- Sheet for the core of a servo motor's rotor, which carries the magnets and leads their flux.
- Shaft: a press seat of 36.06 mm.
- Magnets: ten round the core, 17.1 mm wide and 3.5 mm thick, glued on, then bound with 0.3 mm of tape. The first is centred at 0 degrees.
- Stator bore: 71 mm, with a running gap of 0.7 mm wanted.
- The core is 45 mm long, in two equal packs. The rear pack's magnets must sit 3 degrees round from the front's, to cancel cogging.
- Two 4 mm rods line up the sheets of both packs on a 52 mm circle.
- Speed up to 3000 rpm, torque up to 14.3 N m.
- Ninety a motor, 1.8 million a year. One kind of sheet for both packs is wanted.

The diameter follows from the gap: 71 less 1.4, 0.6 and 7 mm leaves 62. With a 36 mm bore, 0.06 mm tight on the shaft, the ring is 13 mm deep, ample iron behind the magnets.

I stamp it in a progressive die from M400-50A, 0.5 mm thick, so ninety sheets make the 45 mm.

Ten nibs, 2 mm wide and 0.6 mm high, stand between the magnets. They leave about 0.1 mm on each side, so they space the magnets while the glue cures without wedging them.

The two rod holes do the work of a second die. They lie on the 52 mm circle, 1.5 degrees off a magnet's centre line. When a finished pack is turned over, the holes fall 1.5 degrees to the other side; lining them up again on the rods moves its nibs, and so its magnets' places, round by the 3 degrees that are wanted.

The part in CadQuery (millimetres):

```python
"""Rotor lamination."""

import math
import cadquery as cq

SHEET_T = 0.5
POLES, SKEW, CORE_OD, CORE_ID, NIB_W, NIB_H = 10, 3, 62, 36, 2, 0.6
BALANCE_PCD = 52
ROD_HOLE = 4  # two rods line the sheets up; the holes lie half the skew off a pole, so a pack that is turned over has the skew


def polar(radius, angle):
    return radius * math.cos(math.radians(angle)), radius * math.sin(math.radians(angle))


def circle_of(diameter, count, first=0):
    return [polar(diameter / 2, first + 360 / count * k) for k in range(count)]


ROD_HOLES = circle_of(BALANCE_PCD, 2, SKEW / 2)

sheet = (
    cq.Workplane("XY")
    .circle(CORE_OD / 2)
    .circle(CORE_ID / 2)
    .extrude(SHEET_T)
    .polarArray(CORE_OD / 2, 180 / POLES, 360, POLES)
    .rect(2 * NIB_H, NIB_W)  # nibs that space the magnets
    .extrude(SHEET_T)
    .pushPoints(ROD_HOLES)
    .circle(ROD_HOLE / 2)
    .cutThruAll()
)

result = sheet
```
